- Bottom ring of a ball thrust bearing that lets a pool hose turn under pull.
- Datum: the supporting flange's surface at 45.2 mm diameter; up positive.
- Flange: 50.4 mm across, a flat cone that falls outward at 8 degrees, round a 38.6 mm shank.
- Balls: 12, of 4 mm, acetal, on a 45.2 mm circle, centres at +4.
- Ball cage: underside at +3.2.
- Top ring's guard: 53.1 mm inside. Its bead, 51.6 mm across with its top near -1, must hook loosely under this ring without braking it.
- Pull 100 N, so 8.3 N a ball; slow turning.
- Runs wet in pool water, without grease. 40,000 a year.

With no grease and chlorinated water, steel would rust and need seals. Acetal runs wet, and 8.3 N a ball is light, so the ring is a plain acetal moulding with its track formed in the cavity.

The track has a 2.1 mm radius for balls of 2 mm radius and is 0.6 mm deep. That leaves 2 mm of plastic under each ball. The top face lies at +2.6, 0.6 mm below the cage.

The underside copies the flange's 8 degree cone, so the ring centres itself under load and the 39.1 mm bore can stay clear of the shank. At 52.6 mm across, it overhangs the guard's bead by 0.5 mm all round. That keeps the bearing together in the hand but leaves it free to turn. One flat, 0.45 mm deep, takes the gate's stub, which would otherwise rub on the guard.

The part in build123d (millimetres):

```python
"""Lower race. The thrust bearing takes the hose's pull from the pipe's flange to the nut"""

import math
from build123d import *

PLAY = 0.25
GATE_FLAT = 0.45
FLANGE_SLOPE = 8
SHANK_R = 19.3
RACE_S = 159.5
RACE_T = 2.6
RACE_R = 26.3
BALL_D = 4
BALL_CIRCLE_R = 22.6
BALL_Z = 4


def outline(points, plane=Plane.XZ):
    """A closed sketch through the points; a point in a list of its own is the middle of an arc."""
    with BuildSketch(plane) as sketch:
        with BuildLine():
            ring = [*points, points[0]]
            for k, (a, b) in enumerate(zip(ring, ring[1:])):
                if isinstance(b, list):
                    ThreePointArc(a, b[0], ring[k + 2])
                elif not isinstance(a, list):
                    Line(a, b)
        make_face()
    return sketch.sketch


def tan(degrees):
    return math.tan(math.radians(degrees))


def flange_top(r):
    """The top of the pipe's flange is a flat cone, for draft; it also centres the lower race."""
    return RACE_S - (r - BALL_CIRCLE_R) * tan(FLANGE_SLOPE)


RACE_BORE_R, RACE_RIM_Z = SHANK_R + PLAY, flange_top(RACE_R) - RACE_S

with BuildPart() as race:
    revolve(outline([(RACE_BORE_R, flange_top(RACE_BORE_R) - RACE_S), (RACE_R, RACE_RIM_Z), (RACE_R, RACE_T - 1), (RACE_R - 0.5, RACE_T), (RACE_BORE_R + 0.1, RACE_T)]), Axis.Z)
    with Locations((0, 0, BALL_Z + 0.1)):
        Torus(BALL_CIRCLE_R, BALL_D / 2 + 0.1, mode=Mode.SUBTRACT)
    # A flat keeps the gate's stub clear of the guard
    split(bisect_by=Plane((0, RACE_R - GATE_FLAT, 0), z_dir=(0, -1, 0)))

result = race.part
```
